An amplifier box of about 0.1 kg has to be held down on a flat fixture plate beside a tightening tool, and to stay put when its cables are tugged. The box is 28 mm wide and 34 mm high, with its long top edges rounded to 2 mm and one M3 thread in its top, on the lengthwise centre line. The plate can be drilled and tapped M4 wherever the part needs it, within 30 mm of the box's centre line on either side. The air carries oil mist. One goes with every tool, 300 a year.

A strip bent over the box holds it from above and on both sides, and needs no lugs on the box itself. It is laser-cut from 1.2 mm DC01 sheet, bent four times and zinc-plated against rust.

The strip is 10 mm wide. Its inside height equals the box's 34 mm, so it rests on the top, and each side has 0.2 mm of play so that it slips on. The inner bend radius of 1.2 mm is smaller than the box's 2 mm rounding, so the corners don't foul.

A 3.4 mm hole on top takes an M3 screw into the box, which stops it from sliding out lengthwise. Each foot has a 4.5 mm hole for M4, 22 mm from the centre line. That keeps the hole 3 mm clear of the bend, and the feet end 25.8 mm out.

The model, in FreeCAD:

```python
"""Preamplifier strap."""

import math

import FreeCAD as App
import Part
from FreeCAD import Vector

CLEARANCE = {2.5: 2.9, 3: 3.4, 4: 4.5, 6: 6.6}
BOX_W = 28
BOX_H = 34
STRAP_W = 10
STRAP_T = 1.2
STRAP_R = 1.2
STRAP_PLAY = 0.2
FOOT_L = 11
FOOT_HOLE_D = 4.5
FOOT_HOLE_Y = 22

side, top, foot = BOX_W / 2 + STRAP_PLAY + STRAP_T / 2, BOX_H + STRAP_T / 2, STRAP_T / 2
end = side + FOOT_L
t = STRAP_T / 2
r_in, r_out = STRAP_R, STRAP_R + STRAP_T

# Corners of the profile: y, z, bend radius
corners = [
    (-end, foot - t, 0),
    (-side + t, foot - t, r_out),
    (-side + t, top - t, r_in),
    (side - t, top - t, r_in),
    (side - t, foot - t, r_out),
    (end, foot - t, 0),
    (end, foot + t, 0),
    (side + t, foot + t, r_in),
    (side + t, top + t, r_out),
    (-side - t, top + t, r_out),
    (-side - t, foot + t, r_in),
    (-end, foot + t, 0),
]
points = [Vector(-STRAP_W / 2, y, z) for y, z, r in corners]

arcs = []
for i, (y, z, r) in enumerate(corners):
    p = points[i]
    u = (points[i - 1] - p).normalize()
    v = (points[(i + 1) % len(points)] - p).normalize()
    middle = p + (u + v) * (r * (1 - math.sqrt(0.5)))
    arcs.append((p + u * r, middle, p + v * r, r))

edges = []
for i, (start, middle, stop, r) in enumerate(arcs):
    edges.append(Part.LineSegment(arcs[i - 1][2], start).toShape())
    if r > 0:
        edges.append(Part.Arc(start, middle, stop).toShape())

strap = Part.Face(Part.Wire(edges)).extrude(Vector(STRAP_W, 0, 0))

strap = strap.cut(Part.makeCylinder(CLEARANCE[3] / 2, 2 * BOX_H, Vector(0, 0, -BOX_H / 2)))
for y in (-FOOT_HOLE_Y, FOOT_HOLE_Y):
    strap = strap.cut(Part.makeCylinder(FOOT_HOLE_D / 2, 2 * BOX_H, Vector(0, y, -BOX_H / 2)))

result = strap
Part.show(result)
```
